Two fixed axles carry the belt idlers of a camera slider, between an upper and a lower plate. Heights count from the upper plate's underside, downward negative.

- Lower plate: top face at -17.5. It hangs on the two axles and pushes each sideways with up to 170 N. Both plates have a seat 12 across and 3 deep.
- An M5 screw from outside each plate enters the axle by about 8 mm.
- On the axle sit two ball bearings, 12 × 21 × 5, and two 1 mm shims. This stack stands on the lower plate and ends at -5.5. It must be clamped through the inner rings only, which end at 14.9 across.
- The axle sets the distance between the plates.
- Belt load: up to 670 N sideways at -11.
- Dry outdoor use. 200 a year.

The bearings fix the diameter at 12, less 0.03 so that they slip on by hand. The lower plate hangs on the axles and can't support them, so each stands out from the upper plate as a cantilever. There the belt bends it by 670 × 11 = 7,400 N mm, and the lower plate adds at most 170 × 17.5 = 3,000. Even on the 12 mm diameter with a 5 mm thread inside, the sum gives only 63 MPa, so I choose stainless steel 303 for rust and easy turning.

The upper end has a collar 18 across and 4.5 long, which stands square against the plate. Below it a nose of 14.6, 1 mm long, touches only the inner ring. The lower screw draws the plate against the stack and the stack against this nose, so axle and stack together set the spacing.

Spigots 2.5 long enter both seats and leave 0.5 mm at the bottom, so they never carry the clamping force. Each end is tapped M5, 10 deep, and a 4.2 hole runs right through.

The model, in build123d:

```python
"""Idler axle. z = 0 is the shoulder that bears under the upper plate; each end is a spigot, tapped M5."""

from build123d import *

EDGE = 0.3  # lead-in on the shaft ends
SLIP = 0.03  # a shaft that slips in is this much under its bore
RAIL_Z = 30
BELT_W = 9
BELT_Z = 31
BLOCK_TOP = 18
SEAT_DEPTH = 1.5
PLATE_Z = RAIL_Z + BLOCK_TOP - SEAT_DEPTH
BEARING_BORE = 12
NOSE_D = 14.6
IDLER_L = 11
SHIM_T = 1
AXLE_D = 18
AXLE_SPIGOT = 2.5
AXLE_TAP_DEPTH = 10
IDLER_Z = BELT_Z + (BELT_W - IDLER_L) / 2
TIE_PLATE_TOP = IDLER_Z - SHIM_T


def half_section(points):
    """The (diameter, z) half section of a round piece, to be revolved about Z."""
    with BuildSketch(Plane.XZ, mode=Mode.PRIVATE) as section:
        with BuildLine():
            Polyline([(d / 2, z) for d, z in points], close=True)
        make_face()
    return section.sketch


def rims(part, diameter):
    """The circular edges of that diameter, from the lowest up."""
    return part.edges().filter_by(GeomType.CIRCLE).filter_by(lambda e: abs(2 * e.radius - diameter) < 1e-3).sort_by(Axis.Z)


AXLE_LOW, AXLE_NOSE = TIE_PLATE_TOP - AXLE_SPIGOT - PLATE_Z, IDLER_Z + IDLER_L - PLATE_Z

journal = BEARING_BORE - SLIP
with BuildPart() as axle:
    revolve(half_section([(0, AXLE_LOW), (journal, AXLE_LOW), (journal, AXLE_NOSE), (NOSE_D, AXLE_NOSE), (NOSE_D, AXLE_NOSE + SHIM_T), (AXLE_D, AXLE_NOSE + SHIM_T),
                          (AXLE_D, 0), (journal, 0), (journal, AXLE_SPIGOT), (0, AXLE_SPIGOT)]), Axis.Z)
    chamfer([rims(axle, journal)[0], rims(axle, journal)[-1]], EDGE)
    Hole(4.2 / 2)
    with Locations((0, 0, AXLE_SPIGOT), Location((0, 0, AXLE_LOW), (180, 0, 0))):
        Hole(5 / 2, AXLE_TAP_DEPTH)

result = axle.part
```
